Two free rollers keep the outdoor half of a window robot at its distance from the glass, and this is the hard centre of each. It turns on a fixed 3 mm stainless pin between cheeks 22.6 mm apart. A soft TPU tread, 18 mm outside and 22 mm long, is moulded over it afterwards and must neither slip round nor creep sideways, though it may not bond. The load is up to 94 N, at about 110 rpm, in splashes of detergent and without grease. Forty thousand are needed a year.

Running wet and ungreased on stainless steel suits acetal. TPU hardly bonds to it, so the tread has to be held by shape: a rib round the middle, 2 mm wide and about 0.55 mm proud, stops it creeping sideways. Against slipping round there is only the tread's grip as it shrinks on, which is enough for a roller that nothing drives.

The core is 14 mm in diameter, which leaves 2 mm of tread, and 22 mm long, with 0.6 mm of play between the cheeks. Solid acetal of that size would sink and void. I hollow it from both ends with ring-shaped recesses, so that an inner tube, an outer wall of 1.4 to 1.7 mm and a 2 mm web in the middle remain.

The bore is cored from both ends too. It narrows from 3.36 mm at the ends to 3.13 mm in the middle, where it runs on the pin.

The model, in CadQuery:

```python
"""Idler core."""

import math
import cadquery as cq

DRAFT = 0.6
DOWEL_D = 3
IDLER_L = 22
IDLER_CORE_D = 14


def lean(height, angle=DRAFT):
    return abs(height) * math.tan(math.radians(angle))


def turned(*profile):
    """Revolves a profile of (radius, z) about Z."""
    return cq.Workplane("XZ").polyline(profile).close().revolve(360, (0, 0, 0), (0, 1, 0))


def idler_blank():
    r, end = IDLER_CORE_D / 2, IDLER_L / 2
    return turned((0, -end), (r, -end), (r + 0.15, -1), (r + 0.7, -1), (r + 0.7, 1), (r + 0.15, 1), (r, end), (0, end))


def make_idler_core():
    r, end = IDLER_CORE_D / 2, IDLER_L / 2
    bore_r = (DOWEL_D + 0.36) / 2
    core = idler_blank()
    for side in (1, -1):
        core = core.cut(turned((3, side * end), (r - 1.4, side * end), (r - 1.55, side), (3.15, side)))
        core = core.cut(turned((0, side * end), (bore_r, side * end), (bore_r - lean(end), 0), (0, 0)))
    return core


result = make_idler_core()
```
